Wet hands pull a pool robot out of the water by a rigid plastic handle at its rear. This piece is the soft surface they hold.
- Datum, in millimetres: x across, y forward, z up, as in the robot.
- Handle: PC-ABS, z 176 to 214. The opening for the hand has a half width of 123.2 and its rear face at y −380.2. The bar's outer face lies at y −407 below and −394 on top.
- The handle's walls are about 4 thick; at least 2 must remain under the soft surface, which ends flush with the handle.
- Load: 200 N rearward, from the fingers on the opening's rear face.
- It must not slip or peel. Chlorinated water and sun.
- 20,000 a year.

Fingers pull on the rear face of the opening and the palm lies on top, so the soft layer covers just these: the opening's face from z 182 up, and a strip about 10 wide along the top of the bar. It runs forward along both arms to y −316, so a hand that takes hold off centre still finds it.

I mould TPE straight on to the handle, in a grade made to bond to PC-ABS. A sleeve pushed on would turn, and glue would age in the pool. The layer is 1.6 to 2 thick, which leaves over 2 of the handle's wall. Only along the upper corner does it thin to 0.9, because the opening's edge is bevelled there and the handle's corner under the layer is square. Before the moulds are made, that hidden corner must be bevelled too, parallel to the edge and 0.7 deep: the layer then keeps 1.6, and 2.5 of the handle remains under it.

The load is mild: 200 N over a hand of 80 x 30 is 0.08 MPa, and it presses the layer on to the bar. Because it turns the upper corner in one piece, there is no free edge between fingers and palm. Its bond in chlorinated water is still to be tested.

CAD program (CadQuery, mm):

```python
"""Grip."""

import math
import cadquery as cq

DRAFT = 0.6  # least draft, in degrees
HANDLE_Z, HANDLE_TOP = 176, 214
HANDLE_GAP, GRIP_Y, GRIP = (123.2, -380.2, 0.47), -316, 1.6  # the opening for the hand: half width, rear, fullness


def lean(height, draft=DRAFT):
    return abs(height) * math.tan(math.radians(draft))


def plan(z, half, front, rear, full_front, full_rear):
    """The body's outline at one height: straight sides between four flowing corners."""
    nose, tail = 0.8 * half, 0.9 * half
    right = [
        [(0, front), (full_front * half, front), (half, front), (half, front - (1 - full_front) * nose), (half, front - nose)],
        [(half, front - nose), (half, rear + tail)],
        [(half, rear + tail), (half, rear + (1 - full_rear) * tail), (half, rear), (full_rear * half, rear), (0, rear)],
    ]
    curves = right + [[(-x, y) for x, y in reversed(curve)] for curve in reversed(right)]
    return cq.Wire.assembleEdges([cq.Edge.makeBezier([cq.Vector(x, y, z) for x, y in curve]) for curve in curves])


def walled(outline, steps):
    """A body with straight walls between copies of an outline (half width, front, rear, fullness) at steps (height, growth)."""
    half, front, rear, *full = outline
    wires = [plan(z, half + more, front + more, rear - more, *full) for z, more in steps]
    return cq.Workplane(obj=cq.Solid.makeLoft(wires, True))


def hand_gap(steps):
    half, rear, full = HANDLE_GAP
    return walled((half, 0, rear, 0.5, full), steps)


top = HANDLE_TOP - GRIP - 0.2

# the rear part of the handle, with front ends that have draft
zone = (
    cq.Workplane("YZ")
    .polyline([(GRIP_Y, 220), (GRIP_Y - lean(220 - HANDLE_Z), HANDLE_Z), (-430, HANDLE_Z), (-430, 220)])
    .close()
    .extrude(170, both=True)
)

grip = (
    hand_gap([(HANDLE_Z + 6, GRIP + 0.2), (top, GRIP + 0.8)])
    .union(walled((127.3, 0, -392.4, 0.5, 0.54), [(top, 0), (HANDLE_TOP, 0.045)]))
    .intersect(zone)
    .cut(hand_gap([(166, 0), (211, 0.6), (215, 3)]))
)

result = grip
```
